Each leg of a pallet stacker ends in two steel cheeks, 12 mm thick and 50 mm high, with 90 mm between their inner faces, and this part must tie their free ends together. A pair of load rollers rocks between the cheeks on a pivot 105 mm beyond the solid leg and sweeps up to 93 mm from that pivot, while the cheeks end 125 mm beyond it; they stand 28 to 78 mm above the floor, and a fork comes down to 80 mm above the floor over them. In turns the rollers push sideways on one cheek at the pivot with up to 3 kN, and 600 parts a year are needed.

The push lands on one cheek. Left alone, that cheek would bend as a cantilever: 3 kN x 105 mm over a section modulus of 50 x 12² / 6 = 1,200 mm³ gives 263 MPa, too much for a load that returns at every turn. A solid block between the free ends makes both cheeks share it.

The block is 90 mm wide to fill the gap, and 50 mm high to lie flush with the cheeks, which keeps it 2 mm under the lowered fork. It is 20 mm long and ends level with the cheeks, so its inner face is 105 mm from the pivot and the rollers pass it by 12 mm.

With no hole or step to cut, it is simply sawn from S355 bar, a steel that welds readily to the cheeks. Tumbling breaks the sawn edges, since this end is within a hand's reach, and the block is powder-coated together with the leg.

The model, in CadQuery:

```python
"""Leg nose.

x = 0 is midway between the cheeks and z = 0 is the floor. The rollers' pivot is at y = 780, and the cheeks' free ends point to +y.
"""

import cadquery as cq

LEG_ZS = (28, 78)
LEG_W = 90
TANDEM_ROOM = 210
NOSE_L = 20
ROLLER_Y = 780  # the pivot of the load rollers

result = (
    cq.Workplane("XY", origin=(0, ROLLER_Y + TANDEM_ROOM / 2, LEG_ZS[0]))
    .box(LEG_W, NOSE_L, LEG_ZS[1] - LEG_ZS[0], centered=(True, False, False))
)
```
